An idler gear in an oil-filled aluminium gear case on a robot's elbow turns on a ball bearing of 30 × 72 × 19 mm, and this fixed pin carries the bearing. Measured from the case floor, the bearing stands from 9 to 28 mm; the floor has a 20 mm bore 10 mm deep, and the removable lid, whose inner face is at 33 mm, has another 20 mm bore 10 mm deep in line with it. The lid carries the motor, whose pinion meshes with the gear, and only this pin centres it. The two meshes together push the gear sideways with up to 5.4 kN, in either direction, at up to 80 °C, and 1,500 pins are needed a year.

Held in the floor alone, a 20 mm pin would see 5.4 kN × 18.5 mm = 100 N m at its root, or 127 MPa, and would tilt the gear in its mesh. So it reaches into both bores. Once the tip bears on the lid, the bending moment peaks at 44 N m, in the 30 mm part, at 17 MPa. The tip's play of 0.04 mm must close first. Until then the foot carries the load alone, at no more than the 127 MPa above, which quenched and tempered 42CrMo4 stands.

The foot is 20.06 mm, a press fit. Warming by 60 °C opens the aluminium bore by only some 0.01 mm more than the steel grows, so it stays tight. The tip is 19.96 mm, so the lid slides on and off by hand, yet is centred within 0.02 mm for the motor's mesh.

A collar 38 mm across and 9 mm high rests on the floor, spreads the pressing force over the soft metal and sets the bearing's height. The bearing seat is 30.012 mm, a light press, with a chamfer to start the ring. The pin is turned from 42CrMo4, and only the foot and the bearing seat are ground.

The part in build123d (millimetres):

```python
"""Idler pin, foot down. The case floor is at z = 15."""

import math
from build123d import *

LEAD = 0.5
PLAY = 0.04
TIGHT = 0.03
K5 = 0.012
CUT = Mode.SUBTRACT


def sketch(plane, points):
    """A closed outline through points (u, v), or (u, v, corner radius)."""
    runs = []
    for before, here, after in zip(points[-1:] + points[:-1], points, points[1:] + points[:1]):
        p, r = Vector(*here[:2]), here[2] if len(here) > 2 else 0
        a, b = (Vector(*before[:2]) - p).normalized(), (Vector(*after[:2]) - p).normalized()
        half = math.radians(a.get_angle(b)) / 2
        run = [p + a * (r / math.tan(half)), p + (a + b).normalized() * (r / math.sin(half) - r), p + b * (r / math.tan(half))] if r else [p]
        runs.append([plane.from_local_coords(q) for q in run])
    edges = []
    for run, following in zip(runs, runs[1:] + runs[:1]):
        edges += [Edge.make_three_point_arc(*run)] if len(run) > 1 else []
        edges += [Edge.make_line(run[-1], following[0])] if (run[-1] - following[0]).length > 1e-6 else []
    return Face(Wire(edges))


def turned(points, plane=Plane.XY, mode=Mode.ADD, arc=360):
    """Revolves the half section (radius, height) about the plane's normal."""
    half = sketch(Plane(plane.origin, x_dir=plane.x_dir, z_dir=-plane.y_dir), points)
    return revolve(half, Axis(plane.origin, plane.z_dir), arc, mode=mode)


def sleeve(bore, d, z0, z1, edge=0):
    """Half section of a plain ring or pin, with its outer edges chamfered."""
    rim = [(d / 2 - edge, z0), (d / 2, z0 + edge), (d / 2, z1 - edge), (d / 2 - edge, z1)] if edge else [(d / 2, z0), (d / 2, z1)]
    return [(bore / 2, z0), *rim, (bore / 2, z1)]


def machine(features):
    for feature in features:
        add(feature.cutters(), mode=CUT, clean=False)


NECK_BEARING = (30, 72, 19)
A3_FLOOR = 15
A3_RIM = 48
A3_LID = 74
IDLER_BEARING = NECK_BEARING
IDLER_PIN_D = 20
IDLER_PIN_DEPTH = 10
DRIVE_PINION_Z = 26
DRIVE_PINION_W = 24
A3_GEAR_Z = A3_LID - DRIVE_PINION_Z - DRIVE_PINION_W
IDLER_FOOT, IDLER_JOURNAL, IDLER_TIP = IDLER_PIN_D / 2 + TIGHT, (IDLER_BEARING[0] + K5) / 2, (IDLER_PIN_D - PLAY) / 2
IDLER_ENDS = (A3_FLOOR - IDLER_PIN_DEPTH + LEAD, A3_RIM + IDLER_PIN_DEPTH - 1)
IDLER_PIN_SECTION = [*sleeve(0, 2 * IDLER_FOOT, *IDLER_ENDS, LEAD)[:3], (IDLER_FOOT, A3_FLOOR), (19, A3_FLOOR), (19, A3_GEAR_Z), (IDLER_JOURNAL, A3_GEAR_Z), (IDLER_JOURNAL, A3_RIM - 1.2),
                     (IDLER_JOURNAL - 1, A3_RIM - 0.2), (IDLER_TIP, A3_RIM - 0.2), *sleeve(0, 2 * IDLER_TIP, *IDLER_ENDS, LEAD)[3:]]
section = IDLER_PIN_SECTION
features = ()

with BuildPart() as piece:
    turned(section)
    machine(features)

result = piece.part
```
